We need 1,200 small brackets a year, six for each painting robot. They hold the cable harness at both ends of three hollow joints, so that the twist stays inside the joint.

Take the harness's centre line as datum. The mounting face has two M5 threads, 20 mm apart along a line 53 mm to the side of it. Where the harness runs parallel to the face, the raised seat round them is 38 mm wide and runs from 19 to 63 mm from the centre line. Where it stands square to the face, the seat is wider and reaches to 66 mm, but it has a bore round the centre line, 64 mm across at two places and 46 mm at one. A cable tube turns in this bore, with its end 0.5 mm below the face.

At three places the harness stands square to the mounting face. At the other three it runs parallel to the face, with its centre line 38 mm above it at one and about 44 mm at two. Cable ties 4.8 mm wide hold it. The harness weighs 3 kg; allow 60 N for it in motion. The space inside the robot is dry and closed.

One bracket can serve both directions if the tie can go round either way. The tongue therefore has four slots at the corners of a rectangle, 20 mm apart across and 22 mm apart in height. A tie through two slots side by side holds a harness that runs along the tongue. A tie through two slots one above the other holds one that runs across it. The middle of these two slots is 29 mm above the seat, so the tie slants outward to the harness, by 9 mm at one joint and about 15 mm at two. The slots are 6 × 8 mm, so a 4.8 mm tie passes in both positions.

The bracket is 2 mm S235 sheet, 36 mm wide, laser cut, bent once to a 2 mm inside radius and zinc plated. Its foot is 42 mm long and its tongue 50 mm. With the harness 44 mm up, 60 N gives 60 × 44 / 24 mm³ = 110 MPa at the bend, well under the steel's 235 MPa. A pull that slants away from the seat and toward the screws acts up to 69 mm from them. Across their two holes it would give 60 × 69 / 16.7 mm³ = 248 MPa, just over it, but the screws' heads clamp the foot there. It bends at the heads' edge, before the holes begin, where 60 × 66 / 24 mm³ = 165 MPa is still under it. The foot reaches up to 12 mm over the 64 mm bore; 60 N bends it there by less than 0.1 mm, so it stays clear of the tube. The M5 holes lie 33 mm from the tongue, clear of the bend and open to a key.

CAD program (CadQuery, mm):

```python
"""Cable bracket. The harness is tied to its tongue through the slots.
The origin lies in the seat's plane, at the tongue's face toward the harness, 20 mm from the harness's centre line; z points away from the seat."""

import cadquery as cq

CLEARANCE = {3: 3.4, 4: 4.5, 5: 5.5, 6: 6.6, 8: 9, 10: 11, 12: 13.5, 16: 17.5}
BRACKET, BRACKET_SHEET, BRACKET_HOLES, BRACKET_OFFSET = (36, 42, 50), 2, (33, 20), 20  # width, foot, tongue


def bracket_screws(at):
    """Round a bracket whose tongue stands beside the x axis, at that distance along it."""
    return [(at + side * BRACKET_HOLES[1] / 2, BRACKET_OFFSET + BRACKET_HOLES[0]) for side in (-1, 1)]


def angle_section(width, length, height, sheet):
    """Sheet bent once, to a radius of its thickness: it lies along y and stands along z."""
    return (
        cq.Workplane("YZ")
        .polyline([(0, 0), (length, 0), (length, sheet), (sheet, sheet), (sheet, height), (0, height)])
        .close()
        .extrude(width / 2, both=True)
        .edges(cq.selectors.NearestToPointSelector((0, sheet, sheet)))
        .fillet(sheet)
        .edges(cq.selectors.NearestToPointSelector((0, 0, 0)))
        .fillet(2 * sheet)
    )


BRACKET_SLOTS, BRACKET_SLOT = [(x, z) for x in (-10, 10) for z in (18, 40)], (6, 8)

t = BRACKET_SHEET
screw_holes = (
    cq.Workplane("XY")
    .pushPoints([(x, y - BRACKET_OFFSET) for x, y in bracket_screws(0)])
    .circle(CLEARANCE[5] / 2)
    .extrude(t)
)
slots = (
    cq.Workplane("XZ")
    .pushPoints(BRACKET_SLOTS)
    .slot2D(BRACKET_SLOT[1], BRACKET_SLOT[0], 90)
    .extrude(-t)
)

result = angle_section(*BRACKET, t).cut(screw_holes).cut(slots)
```
